- Job: front shell of a servomotor; holds stator and front bearing, and bolts to the machine. 10,000 a year.
- Datum: flange face z = 0, body toward −z, shaft on the axis.
- Machine: spigot 80 j6 x 3; four M6 cap screws on a 100 circle, on the diagonals, driven from behind.
- Bearing: 47 x 12, front at z −4, kept by a bevelled circlip (15°, groove 50.5). A 29 shaft collar passes behind.
- Stator: 76.9 across, z −41 to −99, bonded; a 3 x 4 dowel at z −92 on +x stands 0.8 into it, under a 60 x 36 label. Coil ends, 70.6 across, reach z −33.3.
- Rear end: joint at z −110.5, pilot 78.96 x 7.5; four M4 at (±38, ±21.5), 6.2 deep.
- Loads: 450 N radial at z +20 (586 N at the bearing), 170 N axial, 11.5 N m.
- Neighbouring motors at 95 pitch; coolant splash.
- Our pressure dies leave heavy sections porous.

The flange and the corners that hold the M4 threads are heavy, so I cast A356 in a gravity die, then turn the seats and paint the outside.

The body is an 84 mm square with its corners cut back to 50 mm wide flats. That puts each M6 screw 10.4 mm from the flats' sides, with room for its 10 mm head. An 83 mm barrel fills the corners from 30 mm behind the face. It leaves 3 mm of wall round the 77 mm stator bore and 2 mm round the 79 mm recess for the pilot.

The bearing sits in a 54 mm hub with at least 3.5 mm of wall beside the seat, against a 4 mm lip with a 43 mm hole, which clears the collar. Four ribs, 3 mm thick at their rear edge, tie the hub to the shell. A ring recess in the spigot's face keeps the front wall at 5 mm instead of 8.

The stator stops on a shoulder at z −41. The flange is 8.5 mm thick.

The model, in FreeCAD:

```python
"""Housing."""

import math
import FreeCAD as App
import Part
from FreeCAD import Vector

SQUARE = 84
HALF = SQUARE / 2
FLANGE_T, FLANGE_R = 8.5, 4
SPIGOT_D, SPIGOT_H = 80, 3
BOLT_CIRCLE, BOLT_HOLE = 100, 7
HOUSING_L = 110.5
RIB_W = 50  # each flat, between the corner reliefs
EDGE_R, ROOT_R, RELIEF_R = 2, 1.5, 3
BARREL_D, BARREL_Z, BARREL_NOSE = 83, -30, 2.5
LEAD_IN = 0.5
CORE_DRAFT = 2  # degrees, on cored faces
RECESS_IN, RECESS_OUT = 56, 73  # ring recess in the spigot's face
FRONT_WALL = 5
HUB_D, HUB_L, LIP_D = 54, 20, 43  # front bearing hub
ROOM_D, POCKET_W, HUB_RIB = 66.5, 43.6, 3  # cored room round the hub
WINDING_ROOM_D, WINDING_ROOM_DRAFT, WINDING_ROOM_Z = 72.6, 0.3, -33  # cored
STATOR_BORE = 77
RECESS_D, RECESS_L, BORE_MOUTH = 79, 8, 1  # takes the rear casting's pilot; both bores begin with a cone
DOWEL_D, DOWEL_FIT = 3, 0.02  # ISO 2338, pressed into reamed holes
STATOR_DOWEL_Z = -92
STATOR_DOWEL_L = 4
JOINT_SCREW_AT = (38, 21.5)
JOINT_THREAD_L, JOINT_HOLE_L = 8, 10.5  # M4
STACK_Z = -41
FRONT_BEARING, FRONT_BEARING_Z = (25, 47, 12, 32), -4  # 6005: bore, outside, width, inner ring
FRONT_SEAT_FIT = 0.02
BORE_CLIP = (50.5, 1.5, 1.75, 6.4, 4.4, 2.5, 7.3)
BEVEL = 15
BEVEL_FROM = 46.4
GROOVE_UNDER = 0.3


def polar(radius, degrees):
    return radius * math.cos(math.radians(degrees)), radius * math.sin(math.radians(degrees))


def lean(depth, degrees):
    return depth * math.tan(math.radians(degrees))


def corners(x, y):
    return [(x, y), (-x, y), (-x, -y), (x, -y)]


BOLTS = [polar(BOLT_CIRCLE / 2, 45 + 90 * k) for k in range(4)]
JOINT_SCREWS = corners(*JOINT_SCREW_AT)


def turned(*points):
    """A solid of revolution about z through (radius, z) points."""
    outline = [Vector(r, 0, z) for r, z in points]
    face = Part.Face(Part.makePolygon(outline + outline[:1]))
    return face.revolve(Vector(0, 0, 0), Vector(0, 0, 1), 360)


def blind_hole(d, thread_l, tap_drill, depth):
    """A tapped hole that goes down from z = 0: the thread, the drilled rest and the drill's point."""
    return turned((0, 0), (d / 2, 0), (d / 2, -thread_l), (tap_drill / 2, -thread_l), (tap_drill / 2, -depth), (0, -depth - lean(tap_drill / 2, 20)))


def radius_of(edge):
    return math.hypot(edge.CenterOfMass.x, edge.CenterOfMass.y)


def uprights(shape):
    return [e for e in shape.Edges if e.BoundBox.ZLength > 1]


def bevel_z(diameter):
    """The bore circlip's bevel and the groove's slanted flank, from the bearing's face."""
    return BORE_CLIP[2] - lean((diameter - BEVEL_FROM) / 2, BEVEL)


def housing_column(height, barrel):
    """The square with its four corner reliefs, with or without the stator's barrel in them."""
    column = Part.makeBox(SQUARE, RIB_W, height, Vector(-HALF, -RIB_W / 2, -HOUSING_L))
    column = column.fuse(Part.makeBox(RIB_W, SQUARE, height, Vector(-RIB_W / 2, -HALF, -HOUSING_L)))
    if barrel:
        column = column.fuse(Part.makeCylinder(BARREL_D / 2, height, Vector(0, 0, -HOUSING_L)))
    column = column.removeSplitter()
    roots = [e for e in uprights(column) if radius_of(e) < HALF]
    return column.makeFillet(ROOT_R if barrel else RELIEF_R, roots)


def housing_skin():
    flange = Part.makeBox(SQUARE, SQUARE, FLANGE_T, Vector(-HALF, -HALF, -FLANGE_T))
    flange = flange.makeFillet(FLANGE_R, uprights(flange))
    nose = turned((0, BARREL_Z), (BARREL_D / 2 - BARREL_NOSE - 3, BARREL_Z), (BARREL_D / 2, BARREL_Z - 1), (BARREL_D / 2, -HOUSING_L), (0, -HOUSING_L))
    nose = nose.makeFillet(BARREL_NOSE, [e for e in nose.Edges if abs(e.CenterOfMass.z - (BARREL_Z - 1)) < 0.01])
    skin = flange.fuse(housing_column(HOUSING_L, barrel=False))
    skin = skin.fuse(nose)
    skin = skin.fuse(housing_column(HOUSING_L + BARREL_Z - BARREL_NOSE - 1, barrel=True))
    return skin.removeSplitter()


def room_outline(inset, z):
    """The ring with its four pockets, moved in by inset, with arcs round the pockets' roots."""
    end, ring, side = WINDING_ROOM_D / 2 - 0.3, ROOM_D / 2, POCKET_W / 2
    edge_y = side - EDGE_R
    edge_x = math.sqrt((end - EDGE_R) ** 2 - edge_y ** 2)
    root_x = math.sqrt(ring ** 2 - side ** 2)
    edge_a = math.degrees(math.atan2(edge_y, edge_x))
    root_a = math.degrees(math.atan2(side, root_x))

    def arc(x, y, radius, start, stop):
        return [Vector(x, y, z) + Vector(*polar(radius, a), 0) for a in (start, (start + stop) / 2, stop)]

    quarter = [
        arc(0, 0, end - inset, -edge_a, edge_a),
        arc(edge_x, edge_y, EDGE_R - inset, edge_a, 90),
        [Vector(edge_x, side - inset, z), Vector(root_x, side - inset, z)],
        arc(root_x, side, inset, 270, 180 + root_a),
        arc(0, 0, ring - inset, root_a, 90 - root_a),
        arc(side, root_x, inset, 270 - root_a, 180),
        [Vector(side - inset, root_x, z), Vector(side - inset, edge_x, z)],
        arc(edge_y, edge_x, EDGE_R - inset, 0, 90 - edge_a),
    ]
    edges = []
    for k in range(4):
        turn = App.Rotation(Vector(0, 0, 1), 90 * k)
        for span in quarter:
            points = [turn.multVec(p) for p in span]
            curve = Part.Arc(*points) if len(points) == 3 else Part.LineSegment(*points)
            edges.append(curve.toShape())
    return Part.Wire(edges)


def housing_room():
    """What the core leaves free round the front hub: a ring, four pockets in the flats, and ribs between them."""
    depth = -WINDING_ROOM_Z - FRONT_WALL
    hub = HUB_D / 2
    # the roots are all but sharp at the open end
    room = Part.makeLoft([room_outline(0.002, WINDING_ROOM_Z), room_outline(lean(depth, CORE_DRAFT), -FRONT_WALL)], True, True)
    room = room.makeFillet(0.8, [e for e in room.Edges if e.CenterOfMass.z > -FRONT_WALL - 0.01])
    room = room.cut(turned((0, 0), (hub + lean(HUB_L, CORE_DRAFT), 0), (hub, 1 - HUB_L), (hub - 1, -HUB_L), (0, -HUB_L)))
    low, high = HUB_RIB / 2, HUB_RIB / 2 + lean(HUB_L, CORE_DRAFT)
    section = [Vector(-HALF, y, z) for y, z in ((-low, 2 - HUB_L), (low, 2 - HUB_L), (high, 2), (-high, 2))]
    rib = Part.Face(Part.makePolygon(section + section[:1])).extrude(Vector(SQUARE, 0, 0))
    for angle in (45, -45):
        room = room.cut(rib.rotated(Vector(0, 0, 0), Vector(0, 0, 1), angle))
    return room


def spigot_recess():
    inner, outer = RECESS_IN / 2, RECESS_OUT / 2
    return turned((inner - 1, SPIGOT_H + 1), (inner + 0.5, 0), (outer - 0.5, 0), (outer + 1, SPIGOT_H + 1))


def make_housing():
    seat, groove, spigot, bore, recess = (FRONT_BEARING[1] - FRONT_SEAT_FIT) / 2, BORE_CLIP[0] / 2, SPIGOT_D / 2, STATOR_BORE / 2, RECESS_D / 2
    shoulder, groove_back = FRONT_BEARING_Z - FRONT_BEARING[2], FRONT_BEARING_Z - GROOVE_UNDER
    flank = [(r, FRONT_BEARING_Z + bevel_z(2 * r)) for r in (seat, groove)]
    housing = housing_skin()
    housing = housing.fuse(turned((0, 0), (spigot, 0), (spigot, SPIGOT_H - LEAD_IN), (spigot - LEAD_IN, SPIGOT_H), (0, SPIGOT_H)))
    housing = housing.cut(spigot_recess())
    housing = housing.cut(housing_room())
    # bearing seat with its circlip groove and shoulder
    housing = housing.cut(turned((0, SPIGOT_H), (seat + LEAD_IN, SPIGOT_H), (seat, SPIGOT_H - LEAD_IN), *flank, (groove, groove_back),
                                 (seat, groove_back), (seat, shoulder), (LIP_D / 2, shoulder), (LIP_D / 2, -HUB_L), (0, -HUB_L)))
    # stator bore with its shoulder, and the recess for the pilot
    housing = housing.cut(turned((0, WINDING_ROOM_Z), (WINDING_ROOM_D / 2, WINDING_ROOM_Z), (WINDING_ROOM_D / 2 + WINDING_ROOM_DRAFT, STACK_Z), (bore, STACK_Z),
                                 (bore, RECESS_L + BORE_MOUTH - HOUSING_L), (recess, RECESS_L - HOUSING_L), (recess, BORE_MOUTH - HOUSING_L), (recess + LEAD_IN, -HOUSING_L),
                                 (0, -HOUSING_L)))
    housing = housing.cut(Part.makeCylinder((DOWEL_D - DOWEL_FIT) / 2, STATOR_DOWEL_L, Vector(HALF - STATOR_DOWEL_L, 0, STATOR_DOWEL_Z), Vector(1, 0, 0)))
    for x, y in BOLTS:
        housing = housing.cut(Part.makeCylinder(BOLT_HOLE / 2, FLANGE_T, Vector(x, y, -FLANGE_T)))
    joint_hole = blind_hole(4, JOINT_THREAD_L, 3.3, JOINT_HOLE_L).rotated(Vector(0, 0, 0), Vector(1, 0, 0), 180)
    for x, y in JOINT_SCREWS:
        housing = housing.cut(joint_hole.translated(Vector(x, y, -HOUSING_L)))
    return housing.removeSplitter()


result = make_housing()
Part.show(result)
```
